Buoyancy is needed high in the stern of a 600 m submersible, in the space under its stern cover. This piece fills one layer of that space on one side; its twin fills the other.

x aft, y outboard from the centreline, z up, in mm.
- Layer: z 1330 to 1410, between two other blocks of the stack.
- Stern plate: outer face at y 250, which carries this piece. A 24 mm post stands at (940, 262).
- Cabin sphere: radius 482.5 about (110, 500, 1100); keep at least 5 mm clear.
- Air bottle: 170 mm across, upright at (720, 335). It is lifted out upward for service.
- Inside of the cover at z 1410: about y 838 at x 520, y 675 at x 900, and x 1014 at the stern.
- Net lift at least 10 kg, at 61 bar.
- 4 a year.

At 61 bar ordinary foam would crush, so this is rigid syntactic foam of 350 kg/m³, rated for 1,000 m. It comes in slabs, and a router cuts it with upright edges. Casting to shape would need a mould for four pieces a year.

The slab is 80 mm thick and fills its layer. Because every edge is upright, the same piece turned over serves the other side.

The round cut toward the sphere has a radius of 430 mm. The sphere is widest at the slab's underside, 424 mm there, so the gap is set at that level, 6 mm measured across and just over 5 mm square to the shell, and only grows above it.

A 180 mm slot, open toward the centreline, lets the bottle rise along the stern plate, with 5 mm to spare between it and the foam. Behind x 890 the inner edge steps out to y 285 and clears the post by 11 mm. Large radii follow the cover outboard.

About 17 litres remain, and 17 × (1.025 − 0.35) gives 11 kg of lift.

The model, in CadQuery:

```python
"""Middle stern foam. x and y are the craft's; z = 0 is the slab's mid-height, at z 1370 in the craft."""

import math
import cadquery as cq

HULL_X, HULL_Y, HULL_Z = 110, 500, 1100
SPHERE_R = 482.5
STERN_Y = 250
AIR_X = 720
FOAM_T = 95
FOAM_GAP = 6
STERN_FOAM = {  # underside, top, and corners as x and y, under the stern cover
    "soffit": (1168, 1235, [(380, 424), (AIR_X, 424), (AIR_X, STERN_Y), (1030, STERN_Y), (1030, 566, 200), (520, 860, 100), (380, 880)]),
    "lower": (1235, 1330, [(380, 400), (AIR_X, 400), (AIR_X, STERN_Y), (1030, STERN_Y), (1030, 638, 220), (480, 884, 500), (380, 914)]),
    "middle": (1330, 1410, [(400, STERN_Y), (890, STERN_Y), (890, 285, 12), (1008, 285), (1008, 615, 200), (420, 872, 500), (320, 902)]),
    "upper": (1410, 1465, [(400, 280), (920, 280), (920, 580, 160), (450, 810, 500), (280, 864)]),
}
AIR_R = 85


def foam_slab(corners, thickness, hull, radius):
    """A slab with a round cut, about hull, for the cabin sphere."""
    slab = cq.Workplane("XY").polyline([c[:2] for c in corners]).close().extrude(thickness / 2, both=True)
    for u, v, *size in corners:
        if size:
            slab = slab.edges(cq.selectors.NearestToPointSelector((u, v, 0))).fillet(size[0])
    return slab.cut(cq.Workplane("XY").center(*hull).circle(radius).extrude(thickness, both=True))


level = "middle"

low, high, corners = STERN_FOAM[level]
slab = foam_slab(corners, high - low, (HULL_X, HULL_Y), math.sqrt(SPHERE_R ** 2 - (low - HULL_Z) ** 2) + FOAM_GAP)
air = (
    cq.Workplane("XY")
    .center(AIR_X, (STERN_Y + AIR_R) / 2)
    .slot2D(STERN_Y + AIR_R + 2 * (AIR_R + 5), 2 * (AIR_R + 5), 90)
    .extrude(FOAM_T, both=True)
)

result = slab.cut(air)
```
